This is the right-hand end panel of a white lacquered bookcase, 1,750 mm tall above its plinth and 350 mm deep. Heights run from its lower end, depths from its front edge.

Six boards butt against its inner face. Two are 30 mm thick, flush with its ends. Four are 18 mm thick, centred at 362.6, 704.2, 1,045.8 and 1,387.4. Each board's end has three holes at mid-thickness, at depths 47, 175 and 303: 10 mm wide and 31 deep in the thick boards, 8 mm and 24 deep in the others.

Two 6 mm back panels lie flush with the rear and reach 6 mm past the inner face, from 365.6 to 701.2 and from 1,048.8 to 1,384.4.

A board may bring 200 N down. A hand may push sideways with 200 N near the top. No fixing may show outside. Dry rooms; 300 a year.

The panel must take 18 dowels from one face and show nothing on the other. I use 30 mm MDF, sawn and then routed, with every hole and rebate in the inner face.

The holes match the boards' ends. The 10 mm ones are 21 deep, which leaves 9 mm of board behind them; the 8 mm ones are 18 deep and leave 12. With the boards' holes they suit stock dowels 50 and 40 mm long, with 2 mm to spare for glue. A 200 N board puts 67 N on each dowel.

Two rebates, 6 mm in from the rear and 6.5 deep, take the backs with 0.5 mm of play. A round cutter cannot leave a square corner, so it runs on into small reliefs, which the shelves' ends cover.

Open edges have a 1 mm radius to hold the lacquer. The inner edges stay sharp beside the top and bottom boards, so that those joints close without a notch.

The part in CadQuery (millimetres):

```python
"""Right side. Lies flat, inner face up, with the origin in the middle of the outer face: x runs up the bookcase, y to the rear."""

import cadquery as cq

DEPTH = 350
HEIGHT = 1800
FRAME = 30  # thickness of the sides, top and bottom
BOARD = 18  # thickness of the shelves and dividers: the next stock sheet above 16
EASE = 1  # radius on the case's open edges and the plinth's corners, which holds the lacquer
TIERS = 5  # numbered from 0 at the bottom; deck n is the floor of tier n
BACKED = (1, 2, 3)  # the tiers whose wide bay is closed
BACK = 6  # thickness; glued into rebates, flush with the rear of the case
LAP = 6.5  # depth of rebates and grooves: a shelf with a back above and below keeps a ledge of 5
CORNER_DOWEL = (10, 21)  # diameter, depth in the face
DOWEL = (8, 18)
ROWS = (-128, 0, 128)  # 32 mm system
PLINTH_H = 45
GLIDE_H = 5
REAR = DEPTH / 2
CASE_Z = GLIDE_H + PLINTH_H
CASE_H = HEIGHT - CASE_Z
TIER = (CASE_H - 2 * FRAME - (TIERS - 1) * BOARD) / TIERS
PITCH = TIER + BOARD
ON_FLOOR = (True, True, False)
DECKS = [(FRAME, CORNER_DOWEL, 0),  # thickness, dowel, z
         *[(BOARD, DOWEL, FRAME + TIER + n * PITCH) for n in range(TIERS - 1)],
         (FRAME, CORNER_DOWEL, CASE_H - FRAME)]


def way(tier):
    """1 where the divider stands and leans to the right, -1 to the left."""
    return (-1) ** tier


def side_rebates(hand):
    """From and to along the left (-1) or right (1) side: the rebates for the backs' upright edges."""
    reach = TIER / 2 + LAP
    middles = [(tier - TIERS // 2) * PITCH for tier in BACKED if way(tier) == -hand]
    return [(x - reach, x + reach) for x in middles]


def side_holes(dowel):
    """The holes for one size of dowel in a side's inner face."""
    return [(z + (thick - CASE_H) / 2, y) for thick, size, z in DECKS if size == dowel for y in ROWS]


hand = 1

panel = (
    cq.Workplane("XY")
    .box(CASE_H, DEPTH, FRAME, centered=ON_FLOOR)
    .edges("<Z or |Z")
    .fillet(EASE)
)

# the inner edges are eased between the top and the bottom only
rounded = cq.Workplane("XY").box(CASE_H, DEPTH, FRAME, centered=ON_FLOOR).edges("|X").fillet(EASE)
easing = (
    cq.Workplane("XY", origin=(0, 0, FRAME))
    .box(CASE_H - 2 * FRAME, DEPTH, 2 * EASE)
    .cut(rounded)
)
panel = panel.cut(easing)

inner_face = cq.Workplane("XY", origin=(0, 0, FRAME))
for x0, x1 in side_rebates(hand):
    rebate = inner_face.moveTo((x0 + x1) / 2, REAR).rect(x1 - x0, 2 * BACK).extrude(-LAP)
    reliefs = (
        inner_face
        .pushPoints([(x0 + LAP / 2, REAR - BACK), (x1 - LAP / 2, REAR - BACK)])
        .circle(LAP / 2)  # the corners' reliefs lie behind the shelves' ends
        .extrude(-LAP)
    )
    panel = panel.cut(rebate).cut(reliefs)

for dowel in (CORNER_DOWEL, DOWEL):
    diameter, depth = dowel
    panel = panel.cut(inner_face.pushPoints(side_holes(dowel)).circle(diameter / 2).extrude(-depth))

result = panel
```
